Four AA cells power a classroom robot and sit in a tray between two levels of posts. 30,000 trays a year.

Datum: centre of the underside, x along the cells.

- M3 posts, 5 mm hexagons, clamp it from below and above at (±15, ±35). One may pass 50 N.
- Cells: up to 14.5 x 50.5 mm, side by side, alternating, 14.6 mm apart.
- Contact plates, 0.3 thick and 12 high, stand at both ends: 24 wide at y = ±14.6 on +x and at y = 0 on -x; 13 wide at y = ±21.9 on -x. Bosses stand 0.6 proud. Sprung tips stand 0.7 out of their backs, 7 to 10 mm above their feet, and must latch. A 24 wide plate has one tip, 2.4 wide, in its middle; a 13 wide plate has two, 1.4 wide, 4.4 mm either side of its middle. Each tip has a foot below it.
- Each cell's spring needs 2.9 mm and presses with about 4 N.
- Two 1.3 mm wires leave at -x.
- The lid needs 2.6 mm above its seat, under pins at z = 20.1. Its side straps have windows 12.2 wide with the lower edge at z = 5.9.

The cells set the inside. Lengthwise, 50.5 for the cell, 0.6 for two plates, 0.6 for a boss and 2.9 for the spring make 54.6 mm. Across, 3 × 14.6 + 14.5 = 58.3 mm goes into 59. Outside, the box is 58 x 62 x 15 mm, moulded in ABS with 0.7 degrees of draft.

The springs push on the end walls, so these are 1.7 mm thick at the floor and braced by ribs between the contacts; the side walls are 1.5 mm there. The draft thins them to 1.35 and 1.15 mm at the rim. The lid's catches sit on the side walls, which the springs don't load. Each is 12 mm wide and 0.6 mm proud, with a ramp above and a square underside at z = 6.

A small post holds each foot of a plate against the wall in a 0.4 mm gap, and a window higher up catches the sprung tip. Slides in the mould form these windows. Lugs of 1.5 mm carry the posts; 50 N on one post's face is about 4 MPa. The wire slots are 1.15 mm wide, so they pinch the insulation against a pull.

CAD program (CadQuery, mm):

```python
"""Battery case."""

import math
import cadquery as cq

SIDES = (1, -1)  # the two signs of a mirrored pair
DRAFT = 0.7  # degrees, on all mouldings
SHUT_OFF = 3  # degrees, where the mould's halves shut on each other
WALL_FILLET, RIB_FILLET = 0.6, 0.4  # inside corners of the cases
GRID = 10
HOLE = 3.2  # clearance for M3
BOARD_MARGIN = 4  # from the outer holes to the edge
BOARD_R = 3
CELL_PITCH = 14.6
BOX_L, BOX_W, BOX_H, BOX_R = 58, 62, 15, 2
BOX_WALL, BOX_END, BOX_FLOOR = 1.5, 1.7, 1.3  # the end walls bear the springs
BOX_LUG_T, BOX_LUG_SPAN, BOX_LUG_HOLES = 1.5, 70, 4
BOX_LUG_W = (BOX_LUG_HOLES - 1) * GRID + 2 * BOARD_MARGIN
BOX_INNER = BOX_L / 2 - BOX_END
CELL_Y = [(k - 1.5) * CELL_PITCH for k in range(4)]
WINDOW_W, SLOT_W = 5.5, 2.5
LOW_WINDOW, HIGH_WINDOW = (BOX_FLOOR, 6), (8.2, 11.4)
SLOT = (LOW_WINDOW[0], HIGH_WINDOW[1])
KEEPER_T, KEEPER_PLAY = 1.3, 0.1  # a post behind each low window keeps a contact against the wall
KEEPER_H = LOW_WINDOW[1] - BOX_FLOOR
END_WINDOW_W, KEEPER_INSET = 3.6, 0.2
DIVIDER_T, DIVIDER_H, BUTTRESS_H = 1.1, 4, 11.5  # ribs from end to end, and up the end walls between the contacts
LEAD_SLOT_W, LEAD_SLOT_H = 1.15, 1.8  # squeezes a wire's insulation, against a pull
CATCH_W, CATCH_Z, CATCH_OUT, CATCH_LAND, CATCH_RAMP = 12, 6, 0.6, 0.5, 2  # one on each side wall
CATCH_SLOT, CATCH_PLAY = 1, 0.1
CONTACT_T = 0.3
END_LANCES = (1.4, (-4.4, 4.4))
KEEPER_X = BOX_INNER - CONTACT_T - KEEPER_PLAY


def lean(height, draft=DRAFT):
    """What the draft takes off a wall over that height."""
    return height * math.tan(math.radians(draft))


def edges_at(body, z, selector=None):
    """The edges that lie level at that height."""
    return body.edges(selector).filter(
        lambda e: e.BoundingBox().zmin > z - 0.01 and e.BoundingBox().zmax < z + 0.01
    )


def rounded_rect(length, width, radius):
    return cq.Sketch().rect(length, width).vertices().fillet(radius)


def lug_root(wall, z):
    """The fillet between a side wall and its lug's upper face at z."""
    r = WALL_FILLET
    middle = r * (1 - math.sqrt(0.5))
    return (
        cq.Workplane("YZ")
        .moveTo(wall - r, z)
        .lineTo(wall + r, z)
        .threePointArc((wall + middle, z + middle), (wall, z + r))
        .lineTo(wall - r, z + r)
        .close()
        .extrude(BOX_LUG_W / 2, both=True)
    )


LINKS = [(1, -CELL_PITCH), (1, CELL_PITCH), (-1, 0)]  # end of the case, place along it
ENDS = [(-1, CELL_Y[0]), (-1, CELL_Y[3])]  # plus, minus
LANCES = [
    *[(end, y, WINDOW_W) for end, y in LINKS],
    *[(end, y + beside, END_WINDOW_W) for end, y in ENDS for beside in END_LANCES[1]],
]  # end, place, window's width
BUTTRESSES = [(1, 0, SLOT_W + 2 * DIVIDER_T), *[(-1, side * CELL_PITCH, DIVIDER_T) for side in SIDES]]


def box_windows():
    """Openings in the end walls: (end, place, width, (from z, to z)). The slot cores out the wide buttress."""
    return [*[(end, y, width, span) for end, y, width in LANCES for span in (LOW_WINDOW, HIGH_WINDOW)], (1, 0, SLOT_W, SLOT)]


def side_wall(z):
    """The outside of the case's side wall at that height."""
    return BOX_W / 2 - lean(z)


def catch_slot():
    """The way of the mould's blade through a lug, up to the underside of a catch. It forms the wall, and shuts on the other half with its three free sides."""
    slot = cq.Workplane("XY")
    for z in (0, CATCH_Z):
        draft, shut = lean(CATCH_Z - z), lean(CATCH_Z - z, SHUT_OFF)
        slot = (
            slot.workplane(offset=z)
            .moveTo(0, side_wall(CATCH_Z) - draft)
            .rect(CATCH_W + 2 * (CATCH_PLAY + shut), draft + CATCH_SLOT + shut, centered=(True, False))
        )
    return slot.loft(ruled=True)


ramp_top = CATCH_Z + CATCH_LAND + CATCH_RAMP
catch = (
    cq.Workplane("YZ")
    .polyline([
        (side_wall(CATCH_Z) - CATCH_OUT, CATCH_Z),
        (side_wall(CATCH_Z) + CATCH_OUT, CATCH_Z),
        (side_wall(CATCH_Z) + CATCH_OUT, CATCH_Z + CATCH_LAND),
        (side_wall(ramp_top), ramp_top),
        (side_wall(CATCH_Z) - CATCH_OUT, ramp_top),
    ])
    .close()
    .extrude(CATCH_W / 2, both=True)
)

case = cq.Workplane("XY").placeSketch(rounded_rect(BOX_L, BOX_W, BOX_R)).extrude(BOX_H, taper=DRAFT)

lugs = (
    cq.Workplane("XY")
    .rect(BOX_LUG_W, BOX_LUG_SPAN + 2 * BOARD_MARGIN)
    .extrude(BOX_LUG_T)
    .edges("|Z")
    .fillet(BOARD_R)
)
holes = (
    cq.Workplane("XY")
    .rarray(GRID, BOX_LUG_SPAN, BOX_LUG_HOLES, 2)
    .circle(HOLE / 2)
    .extrude(BOX_LUG_T)
)
root = lug_root(side_wall(BOX_LUG_T + WALL_FILLET), BOX_LUG_T)
case = case.union(lugs.cut(holes)).union(root).union(root.mirror("XZ"))

cavity = (
    cq.Workplane("XY", origin=(0, 0, BOX_H))
    .placeSketch(rounded_rect(
        2 * (BOX_INNER + lean(BOX_H - BOX_FLOOR)),
        BOX_W - 2 * BOX_WALL + 2 * lean(BOX_H - BOX_FLOOR),
        BOX_R / 2,
    ))
    .extrude(BOX_FLOOR - BOX_H, taper=DRAFT)
)
case = case.cut(cavity)
case = edges_at(case, BOX_FLOOR).fillet(WALL_FILLET)

dividers = (
    cq.Workplane("XY", origin=(0, 0, BOX_FLOOR))
    .pushPoints([(0, -CELL_PITCH), (0, 0), (0, CELL_PITCH)])
    .rect(2 * KEEPER_X - KEEPER_T, DIVIDER_T)
    .extrude(DIVIDER_H, taper=DRAFT)
)
case = case.union(dividers)
case = (
    edges_at(case, BOX_FLOOR, "|X")
    .filter(lambda e: abs(e.Center().y) < CELL_Y[-1])
    .fillet(RIB_FILLET)
)

for end, y, width in BUTTRESSES:
    foot = 2 * lean(BUTTRESS_H)
    buttress = (
        cq.Workplane("XY", origin=(end * (KEEPER_X - KEEPER_T + BOX_INNER + BOX_END / 2) / 2, y, BOX_FLOOR))
        .rect(BOX_INNER + BOX_END / 2 - KEEPER_X + KEEPER_T + foot, width + foot)
        .extrude(BUTTRESS_H, taper=DRAFT)
    )
    case = case.union(buttress)

# keepers; the windows cut their backs square
for end, y, width in LANCES:
    keeper = (
        cq.Workplane("XY", origin=(end * (KEEPER_X + (KEEPER_PLAY - KEEPER_T) / 2), y, BOX_FLOOR))
        .rect(KEEPER_T + KEEPER_PLAY, width - 2 * KEEPER_INSET)
        .extrude(KEEPER_H, taper=DRAFT)
    )
    case = case.union(keeper)

for end, y, width, (low, high) in box_windows():
    window = (
        cq.Workplane("XY", origin=(end * (KEEPER_X + BOX_END), y, low))
        .box(2 * BOX_END, width, high - low, centered=(True, True, False))
    )
    case = case.cut(window)

for end, y in ENDS:
    lead_slot = (
        cq.Workplane("XY", origin=(end * BOX_L / 2, y, BOX_H - LEAD_SLOT_H))
        .box(3 * BOX_END, LEAD_SLOT_W, LEAD_SLOT_H, centered=(True, True, False))
    )
    case = case.cut(lead_slot)

for angle in (0, 180):
    case = case.cut(catch_slot().rotate((0, 0, 0), (0, 0, 1), angle))
    case = case.union(catch.rotate((0, 0, 0), (0, 0, 1), angle))

result = case
```
